Between the two jaws of a gripper runs an open pinion with racks on both sides. This part keeps chips and fingertips off them from above, and closes the ends of the rib that it sits on.

Datum: middle of the housing's deck, z = 0, x along the jaw travel.
- Rib: 106.6 long, 20 wide. The bearing surface is at z = 19.5, 96.3 long and 12.6 wide, interrupted for 24 mm in the middle; beyond its ends the rib's top is at z = 18, which leaves room for inner bends. M3 threads at (±44, 0), with mouths opened to 4 mm.
- Pinion teeth reach z = 18.8; racks reach 18.3.
- The jaws pass at y = ±11.5 and beyond; their faces are at z = 19. Fingers reach across the middle, so stay below z = 21.5 with nothing standing proud.
- The housing ends at x = ±56.

It sees knocks from workpieces, but no steady load. Spray water, 5 to 55 °C. Quantity: 600 a year.

A thin, tough strip with two closed ends suits sheet metal: 1.5 mm DC01, laser-cut, bent twice and nickel plated. Milling the same channel from solid would waste nearly all of the block.

- Lying on the rib at 19.5, the strip clears the pinion by 0.7 mm and tops out at z = 21.
- It is 20 mm wide like the rib, which leaves 1.5 mm to each jaw.
- It is 110 mm long outside and 107 inside, so the legs clear the rib's ends by 0.2 mm each.
- The legs drop 20.5 mm and stop 0.5 mm above the deck, so the cover rests on the rib and not on its legs.
- Countersunk M3 heads are 1.85 mm deep, more than the sheet. The holes are therefore opened to 4.5 mm below the countersink, and the head's tip reaches into the thread's mouth. Nothing stands proud.

The model, in CadQuery:

```python
"""Centre cover. Z = 0 is its top face, 21 above the deck; HEIGHT and DECK count from the gripper's mounting face."""

import cadquery as cq

HEIGHT = 108
DECK = 87  # the housing's jaw face
SINK = {2.5: 5.6, 3: 6.7}  # heads of ISO 10642
COVER_L, COVER_W, COVER_T, COVER_R, COVER_GAP = 110, 20, 1.5, 0.8, 0.5
COVER_DROP = HEIGHT - DECK - COVER_GAP
COVER_SCREWS = [(-44, 0), (44, 0)]
COVER_HOLE = 4.5


def block(length, top, radius):
    return (
        cq.Workplane("XY", origin=(0, 0, -COVER_DROP))
        .box(length, COVER_W, COVER_DROP + top, centered=(True, True, False))
        .edges("|Y and >Z")
        .fillet(radius)
    )


cover = (
    block(COVER_L, 0, COVER_R + COVER_T)
    .cut(block(COVER_L - 2 * COVER_T, -COVER_T, COVER_R))
    .copyWorkplane(cq.Workplane("XY"))
    .pushPoints(COVER_SCREWS)
    .cskHole(COVER_HOLE, SINK[3], 90)
)

result = cover
```
